Right wall of an open rack for thirteen film frames; 1,000 a year, rinsed in water. Millimetres: x from the mouth, z from the seat, t outward from the inner face. Ends: x=386, z=182, t=12.

- Frames, 1.5 thick: edges t=7, play 1; undersides z=32–152, pitch 10.
- Cover, 4 thick: underside z=162.5, edge t=7 behind x=85; M5 nips x=95/378, t=5.
- Bars 25×8, 2 deep: x=157/371, z=18.5; M4 at ±6.5.
- Bridge: M4, x=163/221, z=174.
- Rear stop 10×130: x=310, z=95.5, foot t=8; M3 z=45.5/145.5. Back plate: same heights, x=380.
- Stacking pins 5×12, 4 proud: x=155/320, t=5; the cassette below has them too.
- Wire stop, 3 thick: pivot x=38.5, t=7.5; arms 43.2, z=7.5/178.5; ends z=25.5/164.5. Parks flush outside; shuts 48° inward from rearward, under 133 N. Pushed 2.2 to free, 2.6 maximum; spring 2.4×6.7 under upper end.

One milled 6063-T6 plate holds every height and pivot, so no rails need setting. The frame grooves are 8 deep, which gives the 1 mm of play and leaves 4 mm of wall, or 2 mm behind the pockets. Slots are 7 high and flare by 1.3 each way over the first 20 mm; a 7 mm bevel steers sideways. The top slot is 5 high, because the spring's bore ends at z 157.8, just above it.

The first 85 mm is a nose, cut back to z 7 and 172 so that the wire's arms can pass. Under it, two grooves 2 mm deep hold the lower arm, parked or shut, and a lug ends the swing. A step in the upper pivot hole stops the push at 2.6. The wire parks in a channel 3 deep, which leaves 1 mm of wall at the slots.

The cover groove deepens behind the nose, so its end is the cover's stop. Pockets 2 deep lighten the outer face but leave solid metal at the M3 screws.

The model, in CadQuery:

```python
"""Side plate right. Lies on its inner face: x from the mouth, y is the height, z the thickness."""

from math import asin, degrees
import cadquery as cq

DEPTH = 386
HEIGHT = 182
PLATE_T = 12
NOSE_L, NOSE_LOW, NOSE_TOP = 85, 7, 172
LUG_FROM, LUG_TO, LUG_LOW, LUG_T = 45, 50, 3, 4  # under the nose: it ends the swing of the wire stop
PLATE_OUTLINE = [(0, NOSE_LOW), (LUG_FROM, NOSE_LOW), (LUG_FROM, LUG_LOW), (LUG_TO, LUG_LOW), (LUG_TO, NOSE_LOW),
                 (NOSE_L, NOSE_LOW), (NOSE_L, 0), (DEPTH, 0), (DEPTH, HEIGHT), (NOSE_L, HEIGHT), (NOSE_L, NOSE_TOP), (0, NOSE_TOP)]
LEAD_IN, REAR_BEVEL = 7, 3
SLOTS, PITCH, FIRST_SLOT = 13, 10, 32
SLOT_W, TOP_SLOT_W, SLOT_DEPTH, RIB_CHAMFER = 7, 5, 8, 0.5  # roots 382 apart: slots for the 300 mm film frame (SEMI G74)
FLARE, FLARE_L = 1.3, 20  # floor and ceiling of each slot open toward the mouth, so that the ribs end in points
SLOT_FLOORS = [FIRST_SLOT + i * PITCH for i in range(SLOTS)]
SLOT_WIDTHS = [SLOT_W] * (SLOTS - 1) + [TOP_SLOT_W]
COVER_GROOVE_Z, COVER_GROOVE_W, COVER_GROOVE_DEPTH = 162.5, 5.5, 5
COVER_SEAT_DEPTH, COVER_SEAT_R = 8, 2  # behind the nose the groove is deeper; the cover slides in up to that step
BAR_GROOVE_W, BAR_GROOVE_DEPTH = 8.2, 2
POCKETS = [(10, 70), (100, 300), (320, 376)]
POCKET_LOW, POCKET_TOP, POCKET_R, POCKET_DEPTH = 30, 161, 6, 2
CHANNEL_W, CHANNEL_DEPTH = 5.5, 3
PINS_X, PIN_AT = (155, 320), 5  # PIN_AT: from the plate's inner face
PIN_HOLE_D, PIN_HOLE_DEPTH = 4.98, 9  # reamed for a press fit
PIN_SEAT_D, RECESS_W, RECESS_H = 6, 2.5, 4.5  # the recess between the seats takes no pin: a cassette stacks one way round only
M4_SEAT, M3_SEAT = (4.5, 8, 4.5), (3.4, 6.5, 2.2)
SMALL_SCREWS_Z = [SLOT_FLOORS[i] + SLOT_W / 2 for i in (1, -2)]  # in the middle of a groove
BARS_X = (157, 371)
BAR_Z = 18.5
BAR_SCREW_PITCH = 13
COVER_SCREWS_X, COVER_SCREW_AT, COVER_SCREW_D = (95, 378), 5, 5  # COVER_SCREW_AT: from the plate's inner face
BRIDGE_X, BRIDGE_Z = 192, 167
BRIDGE_H = 14
RIB_PITCH = 58
BRIDGE_SCREW_Z = BRIDGE_Z + BRIDGE_H / 2
STOP_X = 310
STOP_W = 10
STOP_L = 130
STOP_Z = sum(SMALL_SCREWS_Z) / 2
STOP_SEAT_W, STOP_SEAT_R = STOP_W + 0.3, 4
STOP_SEAT_L = STOP_L + 2 * STOP_SEAT_R
BACK_SCREW_X = 380
WIRE_D, WIRE_R, WIRE_ARM = 3, 4, 43.2  # shut, the upright clears the largest frame
WIRE_LOW, WIRE_TOP = 7.5, 178.5
PIVOT_X, PIVOT_AT = 38.5, 7.5  # PIVOT_AT: from the plate's inner face
UPPER_LEG = 14
PIVOT_D = 3.1
PIVOT_CHAMFER = 0.2
LOWER_PIVOT_TOP = 27
SPRING_L = 6.7
SPRING_BORE = 2.6
WIRE_PUSH = 2.6
PIVOT_STEP_Z = WIRE_TOP - UPPER_LEG - WIRE_PUSH  # it lands on this step over the spring's bore, before its bend can wedge in the hole
SPRING_Z = WIRE_TOP - UPPER_LEG - SPRING_L
DETENT_W, DETENT_ROOF, DETENT_OPEN_X = 3.2, WIRE_LOW + WIRE_D / 2, 65
BEND_ROOM_D, BEND_ROOM_TOP = 7.4, WIRE_LOW + WIRE_R
PARKED = degrees(asin((PLATE_T - CHANNEL_DEPTH + WIRE_D / 2 - PIVOT_AT) / WIRE_ARM))
SHUT = 48
BAR_SCREWS = [(x + s * BAR_SCREW_PITCH / 2, BAR_Z) for x in BARS_X for s in (-1, 1)]
BRIDGE_SCREWS = [(BRIDGE_X + s * RIB_PITCH / 2, BRIDGE_SCREW_Z) for s in (-1, 1)]
STOP_SCREWS = [(STOP_X, z) for z in SMALL_SCREWS_Z]
BACK_SCREWS = [(BACK_SCREW_X, z) for z in SMALL_SCREWS_Z]

plate = cq.Workplane("XY").polyline(PLATE_OUTLINE).close().extrude(PLATE_T)
plate = plate.faces("<Z").edges("<X").chamfer(LEAD_IN)
plate = plate.faces("<Z").edges(">X").chamfer(REAR_BEVEL)
plate = plate.cut(
    cq.Workplane("XY")
    .box(LUG_TO - LUG_FROM, NOSE_LOW, PLATE_T, centered=False)
    .translate((LUG_FROM, 0, LUG_T))
)

# Grooves for the frames, flared at the mouth
for z, wide in zip(SLOT_FLOORS, SLOT_WIDTHS):
    plate = plate.cut(
        cq.Workplane("XY")
        .polyline([(0, z - FLARE), (FLARE_L, z), (DEPTH, z), (DEPTH, z + wide), (FLARE_L, z + wide), (0, z + wide + FLARE)])
        .close()
        .extrude(SLOT_DEPTH)
    )
plate = (
    plate.faces("<Z").edges("not |Y")
    .filter(lambda e: FIRST_SLOT - FLARE < e.Center().y < SLOT_FLOORS[-1] + PITCH)
    .chamfer(RIB_CHAMFER)
)

# Grooves for cover and bars
plate = plate.cut(
    cq.Workplane("XY")
    .box(DEPTH, COVER_GROOVE_W, COVER_GROOVE_DEPTH, centered=False)
    .translate((0, COVER_GROOVE_Z, 0))
)
plate = plate.cut(
    cq.Workplane("XY")
    .box(DEPTH, BAR_GROOVE_W, BAR_GROOVE_DEPTH, centered=(False, True, False))
    .translate((0, BAR_Z, 0))
)
plate = plate.cut(
    cq.Workplane("XY")
    .box(DEPTH, COVER_GROOVE_W, COVER_SEAT_DEPTH, centered=False)
    .edges("|Z").fillet(COVER_SEAT_R)
    .translate((NOSE_L - COVER_SEAT_R, COVER_GROOVE_Z, 0))
)

# Seat of the rear stop
plate = plate.cut(
    cq.Workplane("XY")
    .box(STOP_SEAT_W, STOP_SEAT_L, SLOT_DEPTH, centered=(True, True, False))
    .edges("|Z").fillet(STOP_SEAT_R)
    .translate((STOP_X, STOP_Z, 0))
)

# Outer face: pockets, wire channel, screw seats
for start, end in POCKETS:
    plate = plate.cut(
        cq.Workplane("XY")
        .box(end - start, POCKET_TOP - POCKET_LOW, POCKET_DEPTH, centered=False)
        .edges("|Z").fillet(POCKET_R)
        .translate((start, POCKET_LOW, PLATE_T - POCKET_DEPTH))
    )
plate = plate.cut(
    cq.Workplane("XY")
    .box(CHANNEL_W, HEIGHT, CHANNEL_DEPTH, centered=False)
    .translate((NOSE_L - CHANNEL_W, 0, PLATE_T - CHANNEL_DEPTH))
)
outer_face = cq.Workplane("XY", origin=(0, 0, PLATE_T))
for places, (hole, bore, deep) in ((BAR_SCREWS + BRIDGE_SCREWS, M4_SEAT), (STOP_SCREWS + BACK_SCREWS, M3_SEAT)):
    plate = plate.copyWorkplane(outer_face).pushPoints(places).cboreHole(hole, bore, deep)

# Top edge: stacking pins, threads for the cover screws, upper pivot
plate = plate.cut(
    cq.Workplane("XZ", origin=(0, HEIGHT, 0))
    .pushPoints([(x, PIN_AT) for x in PINS_X])
    .circle(PIN_HOLE_D / 2)
    .extrude(PIN_HOLE_DEPTH)
)
plate = plate.cut(
    cq.Workplane("XZ", origin=(0, HEIGHT, 0))
    .pushPoints([(x, COVER_SCREW_AT) for x in COVER_SCREWS_X])
    .circle(COVER_SCREW_D / 2)
    .extrude(HEIGHT - COVER_GROOVE_Z - COVER_GROOVE_W)
)
upper_pivot = cq.Workplane("ZX", origin=(PIVOT_X, NOSE_TOP, PIVOT_AT))
plate = plate.copyWorkplane(upper_pivot).cskHole(PIVOT_D, PIVOT_D + 2 * PIVOT_CHAMFER, 90, NOSE_TOP - PIVOT_STEP_Z)
plate = plate.copyWorkplane(upper_pivot).hole(SPRING_BORE, NOSE_TOP - SPRING_Z)

# Bottom edge: recess and pin seats, lower pivot, detent grooves for parked and shut
plate = plate.cut(
    cq.Workplane("XY")
    .box(PINS_X[1] - PINS_X[0], RECESS_H, RECESS_W, centered=False)
    .translate((PINS_X[0], 0, 0))
)
plate = plate.cut(
    cq.Workplane("XZ")
    .pushPoints([(x, 0) for x in PINS_X])
    .slot2D(2 * PIN_AT + PIN_SEAT_D, PIN_SEAT_D, 90)
    .extrude(-RECESS_H)
)
lower_pivot = (PIVOT_X, 0, PIVOT_AT)
plate = plate.cut(cq.Workplane("XZ", origin=lower_pivot).circle(PIVOT_D / 2).extrude(-LOWER_PIVOT_TOP))
plate = plate.cut(cq.Workplane("XZ", origin=lower_pivot).circle(BEND_ROOM_D / 2).extrude(-BEND_ROOM_TOP))
for angle in (PARKED, -SHUT):
    plate = plate.cut(
        cq.Workplane("XZ", origin=lower_pivot)
        .transformed(rotate=(0, 0, angle))
        .center(WIRE_ARM / 2, 0)
        .slot2D(WIRE_ARM + DETENT_W, DETENT_W)
        .extrude(-DETENT_ROOF)
    )
plate = plate.cut(
    cq.Workplane("XY")
    .box(NOSE_L - DETENT_OPEN_X, DETENT_ROOF, CHANNEL_DEPTH * 2, centered=(False, False, True))
    .edges("|Y").fillet(WIRE_D / 2)
    .translate((DETENT_OPEN_X, 0, PLATE_T))
)

result = plate
```
